A gear shaper's swing arm is an iron trough, 526 mm wide and open on top for 942 mm, and needs a cover that stiffens it and carries two units. Measured forward from the arm's pivot, up from the joint face and across from the middle plane, the gearbox's trunnion axis is at 741 and 75 mm, with 75 mm bushes in seats 52 mm wide that start 141 mm either side of a plane 22 mm to the far side, and the gearbox is 280 mm across between them; the motor plate's 28 mm lugs hinge on 16 mm pins at 26, 59 and ±204 mm, and two 18 mm rod eyes at 394, 51 and ±210 mm; a belt needs access at 283 mm. The gearbox presses down with 10.9 kN in the cut and 75 kN at the arm's stops; 20 are needed a year.

Gearbox and motor plate both need seats on the arm's top, so I cast these in one piece with a 27 mm plate. At 20 a year a foam pattern in GJL-300 serves; the casting is stress relieved and milled.

39 holes for M8 screws follow the sides and the trough's inner walls, so that cover and trough act as a closed box.

A frame round the gearbox rises 48 mm above the plate. Its opening is 282 mm across, and the 280 mm gearbox drops in from above, with its bushes in half-round seats of 75 mm. Only 37.5 mm of iron is left under each bush's seat and 14 mm under its 120 mm flange, and the strength of both at the stops is still to be tested.

The forks have 30 mm slots for the motor plate's 28 mm lugs, and the clevises 19 mm slots for the 18 mm eyes. A hatch opening of 150 x 186 mm gives access to the belt.

The model, in FreeCAD:

```python
"""Arm cover. x runs forward and z up from the pivot's axis, y to the far side; the joint face is at z = 105."""

import math
import FreeCAD as App
import Part
from FreeCAD import Vector

CRANK_X = 556
SCREW_Y = 22
UPPER_X, UPPER_Z = 741, 180  # gearbox trunnions, on the arm
HINGE_X, HINGE_Z = 26, 164  # motor plate, on the arm
CLEVIS_X, CLEVIS_Z, TENSION_Y = 394, 156, 210
EDGE_BREAK = 0.5
ARM_HALF = 263
ARM_TOP = 105
COVER_X, COVER_TOP = (2, 944), 132
COVER_ROW_Y, COVER_ROW = 250, (16, 82, 175, 270, 374, 438, 524, 620, 680, 806, 875, 931)
COVER_INNER = ((18, 45), (18, -138), (440, -106), (440, 106), (440, -180), (440, 180), (527, -180), (527, 180),
               (615, -184), (876, -190), (931, -190), (931, -123), (931, -47), (931, 92), (931, 160))
FRAME_HALF, FRAME_OPEN, UPPER_HALF, COVER_BLEND = 165, 138, 141, 3
FORK_X, FORK_TOP, FORK_Y, FORK_W, FORK_SLOT = (COVER_X[0], 54), 184, 204, 60, 30
CLEVIS_FOOT, CLEVIS_HEAD, CLEVIS_TOP, CLEVIS_SLOT = 24, 16, 179, 19
HATCH, HATCH_AT, HATCH_T = (200, 236), (283, -12), 20
EYE_X = 931
EYE_THREAD = 10
BLOCK_W = 52
BLOCK_SEAT = 52
BLOCK_SCREW_X, BLOCK_SCREW_Y, BLOCK_DOWEL_X = (64, 98, 131), 12.5, 114.5
BUSH_D = 75
BUSH_FLANGE = 120
BUSH_T = 18
BUSH_PCD = 100
BUSH_SCREW_ANGLE = 30
PLATE_LUG_R = 18
HINGE_PIN_D = 16
TRACK_X = 832
RAIL_SEAT_H = 4.5
RAIL_ANGLE, RAIL_SCREW = 6.4, 27  # a limit switch's cam rail on the far side: angle of a line from the pivot, and the screw's height over that line
PITCH = {4: 0.7, 5: 0.8, 8: 1.25, 10: 1.5}
CLEAR = {8: 9}
DOWEL_D = 10
DOWEL_L = 40
DOWEL_TIGHT = 9.99
UP = App.Rotation()
NEAR = App.Rotation(Vector(1, 0, 0), 90)
FAR = App.Rotation(Vector(0, 0, 1), 180) * NEAR
SIDES = ((-1, NEAR), (1, FAR))


def at(x, y, z, way=UP):
    return App.Placement(Vector(x, y, z), way)


def about(middle, width):
    return middle - width / 2, middle + width / 2


UPPER_BLOCKS = [SCREW_Y + side * (UPPER_HALF + BLOCK_W / 2) for side in (-1, 1)]
UPPER_BUSHES = [at(UPPER_X, SCREW_Y + side * (UPPER_HALF + BLOCK_W), UPPER_Z, way) for side, way in SIDES]
COVER_SCREWS = [at(x, y, COVER_TOP)
                for x, y in (*((x, side * COVER_ROW_Y) for side in (-1, 1) for x in COVER_ROW), *COVER_INNER)]
EYE_SEAT = at(EYE_X, SCREW_Y, COVER_TOP)
COVER_THREAD = at(747, ARM_HALF, 112, FAR)
PIN_SEATS = [at(x, side * (y + FORK_W / 2), z, way)
             for x, y, z in ((HINGE_X, FORK_Y, HINGE_Z), (CLEVIS_X, TENSION_Y, CLEVIS_Z))
             for side, way in SIDES]
FRAME_HOLE = about(UPPER_X, 2 * FRAME_OPEN), about(SCREW_Y, 2 * UPPER_HALF)
HATCH_HOLE = [about(middle, side - 50) for middle, side in zip(HATCH_AT, HATCH)]
CAM_RAIL_SCREW = (at(0, 0, 0, App.Rotation(Vector(0, 1, 0), -RAIL_ANGLE))
                  * at(TRACK_X, ARM_HALF + RAIL_SEAT_H, RAIL_SCREW, FAR))
BLOCK_SCREWS = [at(UPPER_X + a * x, y + b * BLOCK_SCREW_Y, UPPER_Z + BLOCK_SEAT)
                for y in UPPER_BLOCKS for a in (-1, 1) for x in BLOCK_SCREW_X for b in (-1, 1)]
BLOCK_DOWELS = [at(UPPER_X + a * BLOCK_DOWEL_X, y, UPPER_Z) for y in UPPER_BLOCKS for a in (-1, 1)]
BUSH_SCREWS = [bush * at(BUSH_PCD / 2 * math.cos(math.radians(angle)), BUSH_PCD / 2 * math.sin(math.radians(angle)), BUSH_T - 9)
               for bush in UPPER_BUSHES for angle in (BUSH_SCREW_ANGLE + 60 * k for k in (3, 4, 5))]
HATCH_SCREWS = [at(HATCH_AT[0] + a * (HATCH[0] / 2 - 13), HATCH_AT[1] + b * (HATCH[1] / 2 - 13), COVER_TOP + HATCH_T)
                for a in (-1, 1) for b in (-1, 1)]


def block(x, y, z, radius=0):
    """A box; its edges along z are rounded."""
    box = Part.makeBox(x[1] - x[0], y[1] - y[0], z[1] - z[0], Vector(x[0], y[0], z[0]))
    if radius:
        box = box.makeFillet(radius, [e for e in box.Edges if e.BoundBox.ZLength > 1])
    return box


def along_y(edge):
    return isinstance(edge.Curve, Part.Line) and abs(edge.tangentAt(edge.FirstParameter).y) > 0.999


def near(a, b):
    return abs(a - b) < 0.01


def placed(tool, places):
    return [tool.transformed(place.toMatrix()) for place in places]


def drill(places, diameter, depth):
    return placed(Part.makeCylinder(diameter / 2, depth, Vector(0, 0, -depth)), places)


def step_drill(places, diameter, depth, end_diameter, end_depth):
    """Holes that go on at a smaller diameter."""
    wide = Part.makeCylinder(diameter / 2, depth, Vector(0, 0, -depth))
    narrow = Part.makeCylinder(end_diameter / 2, end_depth - depth, Vector(0, 0, -end_depth))
    return placed(wide.fuse(narrow), places)


def tap(places, thread, length):
    """Tapped holes for screws of that length under the head."""
    depth = math.ceil(length + 1.5 * PITCH[thread])
    return step_drill(places, thread, depth,
                      round(thread - PITCH[thread] + 0.01, 1), math.ceil(depth + 3 * PITCH[thread]))


def arm_cover_casting():
    cover = block(COVER_X, about(0, 2 * ARM_HALF), (ARM_TOP, COVER_TOP), 3)
    # trunnion frame, hinge forks and rod clevises
    raised = [block(about(UPPER_X, 2 * FRAME_HALF), about(SCREW_Y, 2 * (UPPER_HALF + BLOCK_W)), (COVER_TOP, UPPER_Z), 3)]
    for side in (-1, 1):
        raised.append(block(FORK_X, about(side * FORK_Y, FORK_W), (COVER_TOP, FORK_TOP)))
        y = side * TENSION_Y - FORK_W / 2
        outline = Part.makePolygon([Vector(CLEVIS_X + x, y, z) for x, z in (
            (-CLEVIS_FOOT, COVER_TOP), (-CLEVIS_HEAD, CLEVIS_TOP), (CLEVIS_HEAD, CLEVIS_TOP),
            (CLEVIS_FOOT, COVER_TOP), (-CLEVIS_FOOT, COVER_TOP))])
        raised.append(Part.Face(outline).extrude(Vector(0, FORK_W, 0)))
    cover = cover.multiFuse(raised).removeSplitter()
    cover = cover.cut(block(*FRAME_HOLE, (ARM_TOP, UPPER_Z), 15)).removeSplitter()
    cover = cover.makeFillet(3, [e for e in cover.Edges if along_y(e)
                                 and e.CenterOfMass.z > HINGE_Z and e.CenterOfMass.x < CRANK_X])
    top = max((f for f in cover.Faces if near(f.CenterOfMass.z, COVER_TOP)), key=lambda f: f.Area)
    cover = cover.makeFillet(COVER_BLEND, [e for e in top.Edges
                                           if COVER_X[0] + 5 < e.CenterOfMass.x < COVER_X[1] - 5
                                           and abs(e.CenterOfMass.y) < COVER_ROW_Y])
    return cover.cut(block(*HATCH_HOLE, (ARM_TOP, COVER_TOP), 20))


def cover_slots():
    """The boxes that take the motor plate's lugs and the tension rods' eyes."""
    return [slot for side in (-1, 1) for slot in (
        (FORK_X, about(side * FORK_Y, FORK_SLOT), (HINGE_Z - PLATE_LUG_R - 4, FORK_TOP)),
        (about(CLEVIS_X, 2 * CLEVIS_FOOT), about(side * TENSION_Y, CLEVIS_SLOT), (COVER_TOP + 4, CLEVIS_TOP)))]


cover = arm_cover_casting()
# a scallop under each bush
cover = cover.cut(placed(Part.makeCylinder(BUSH_FLANGE / 2 + 1, 100), UPPER_BUSHES)).removeSplitter()
cover = cover.cut([block(*slot) for slot in cover_slots()]).removeSplitter()

# edge breaks: joint face, frame, the top's rim, forks and clevises
cover = cover.makeChamfer(EDGE_BREAK, [e for e in cover.Edges for z in (ARM_TOP, UPPER_Z)
                                       if near(e.BoundBox.ZMin, z) and near(e.BoundBox.ZMax, z)])
sides = [e for e in cover.Edges if near(abs(e.CenterOfMass.y), ARM_HALF)
         and e.CenterOfMass.z > ARM_TOP + 1 and e.BoundBox.XLength > 1]
floors = [e for e in cover.Edges if along_y(e) and e.CenterOfMass.x < CRANK_X
          and (near(e.CenterOfMass.z, HINGE_Z - PLATE_LUG_R - 4) or near(e.CenterOfMass.z, COVER_TOP + 4))]
cheeks = [e for e in cover.Edges if not along_y(e) and e.CenterOfMass.x < CRANK_X
          and e.CenterOfMass.z > HINGE_Z - PLATE_LUG_R]
cover = cover.makeChamfer(EDGE_BREAK, sides + floors + cheeks)

holes = [
    *drill(UPPER_BUSHES, BUSH_D, BLOCK_W + 5),
    *tap(BLOCK_SCREWS, 10, 70),
    # reamed past the dowel's end, and drilled further
    *step_drill(BLOCK_DOWELS, DOWEL_TIGHT, DOWEL_L / 2 + 1, DOWEL_D - 0.2, DOWEL_L / 2 + 4),
    *tap(BUSH_SCREWS, 8, 25),
    *drill(PIN_SEATS, HINGE_PIN_D, FORK_W),
    *drill(COVER_SCREWS, CLEAR[8], COVER_TOP - ARM_TOP),
    *tap(HATCH_SCREWS, 8, 35),
    *tap([CAM_RAIL_SCREW], 4, 12),
    *tap([COVER_THREAD], 5, 10),
    *drill([EYE_SEAT], EYE_THREAD, COVER_TOP - ARM_TOP),
]

result = cover.cut(holes).removeSplitter()
Part.show(result)
```
